In an oil transformer, a 7200 V winding sits between two paper tubes. Its ends must be held, and kept away from the earthed core above and below. We need the spacer that fills the ring-shaped space at either end. Datum: the coil's centre.

- The inner tube is 104 × 214 mm outside, with 24 mm corners. The outer tube is 196 × 306 mm inside, with 70 mm corners.
- The winding ends 72 mm from mid-height, the tubes at 87 mm. A 3 mm pad and then the core follow.
- The winding's line end leaves upward at (0, 145) in a sleeve 7.5 mm across, its neutral end at (-50, -105).
- Steel bands clamp the coil lengthwise with up to 8 kN, through pads over the two long sides, 190 mm along each.
- Impulse level: 95 kV.
- It is oven-dried, then soaked in oil under vacuum, and runs at about 105 °C.
- Six per transformer, 6,000 a year.

This ring has to insulate and carry the clamping force at once, so it is solid: 15 mm of laminated pressboard, filling the space from tube to tube. With the pad, 18 mm of board then separates the winding from the core. Pressboard dries out and soaks up oil, which leaves no air in it to break down.

Clamping is light work for it. The pads bear on two sides 46 mm wide and 190 mm long, so 8000 / (2 × 46 × 190) gives about 0.5 MPa.

It is routed and drilled. A laser would be quicker, but it chars the edge, and a charred edge beside a 7200 V winding would track.

Two 8 mm holes let the winding's ends out straight upward, with room for the 7.5 mm sleeve. The line hole lies near the outer edge and the neutral hole near the inner one, where those ends leave the winding. The lower end needs no holes, but one piece for both ends saves a second routing program and a second stock item.

The model, in FreeCAD:

```python
"""End collar. Its origin is its own middle, which lies 79.5 mm above or below the coil's centre."""

import FreeCAD as App
import Part
from FreeCAD import Vector

CORE_BUILD = 30
CORE_STRIP = 140
COLLAR_H = 15
PACKER_T = 4
DUCT = 6
FORMER_T = 2
LV_BUILD = 15
BARRIER_T = 4
HV_BUILD = 46
HV_EXITS = [(0, 145), (-50, -105)]  # line and neutral end
COIL_FLAT = CORE_BUILD - 2
FORMER = (CORE_BUILD + 1, CORE_STRIP / 2 + PACKER_T, FORMER_T)


def over(layer, build, duct=0):
    return layer[0] + layer[2], layer[1] + layer[2] + duct, build


INNER_LV = over(FORMER, LV_BUILD, DUCT)
INNER_BARRIER = over(INNER_LV, BARRIER_T, DUCT)
HV_LAYER = over(INNER_BARRIER, HV_BUILD)


def rounded_block(x, y, high):
    block = Part.makeBox(2 * x, 2 * y, high, Vector(-x, -y, -high / 2))
    corners = [e for e in block.Edges if e.BoundBox.ZLength > high / 2]
    return block.makeFillet(x - COIL_FLAT, corners)


def make_layer(layer, high):
    x, y, build = layer
    return rounded_block(x + build, y + build, high).cut(rounded_block(x, y, high))


collar = make_layer(HV_LAYER, COLLAR_H)
for x, y in HV_EXITS:
    collar = collar.cut(Part.makeCylinder(4, 2 * COLLAR_H, Vector(x, y, -COLLAR_H)))

result = collar
Part.show(result)
```
